- Gives two rubber lip seals a running surface on the output shaft of an underwater track drive.
- Datum: the outer face of the shaft's outer bearing.
- The shaft is 25 mm in diameter. The sprocket's hub begins 27 mm from the datum, and an end screw clamps hub, sleeve and bearing together with about 15 kN.
- The seals are 35 x 52 x 7 mm and run between 2 and 16.5 mm from the datum, with grease between them.
- Oil lies on the bearing's side, silty salt water at up to 3 bar on the other. Neither may creep along the shaft.
- 100 rpm, both ways.
- It should be replaceable when worn, without scrapping the shaft. 200 a year.

Silt under a lip wears a groove in soft steel, so the surface has to be hard. Type 420 stainless can be hardened, but it pits in salt water, and a pit under the outer lip would leak. The sleeve must therefore be made of type 316, with a sprayed tungsten carbide coat, 0.15 mm thick when ground, where the seals run. A separate sleeve keeps the coating and grinding off the long shaft, and it can be replaced without the shaft.

It is turned, to 34.7 mm where the seals run, coated there, then ground to 35 mm. The bore is 25.1 mm, which slides over the shaft. That clearance would leak, so an internal groove, 29 mm in diameter and 3.3 mm wide, holds a 2.5 mm O-ring at mid-length.

The 27 mm length fills the space from bearing to hub, so the sleeve also acts as their spacer. Chamfers of 1 mm lead the lips on. They leave an end face of about 280 mm², where 15 kN makes 54 MPa.

CAD program (FreeCAD, mm):

```python
"""Seal sleeve."""

import FreeCAD as App
import Part
from FreeCAD import Vector

SLEEVE_D = 35
SLEEVE_L = 27


def groove(shape, root, start, width):
    """Cuts a ring groove into the bore, out to the root diameter."""
    return shape.cut(Part.makeCylinder(root / 2, width, Vector(0, 0, start)))


part = Part.makeCylinder(SLEEVE_D / 2, SLEEVE_L).cut(Part.makeCylinder(25.1 / 2, SLEEVE_L))
part = part.makeChamfer(1, [e for e in part.Edges if isinstance(e.Curve, Part.Circle)])
part = groove(part, 29, SLEEVE_L / 2 - 1.65, 3.3)  # its O-ring keeps water from creeping along the shaft

result = part
Part.show(result)
```
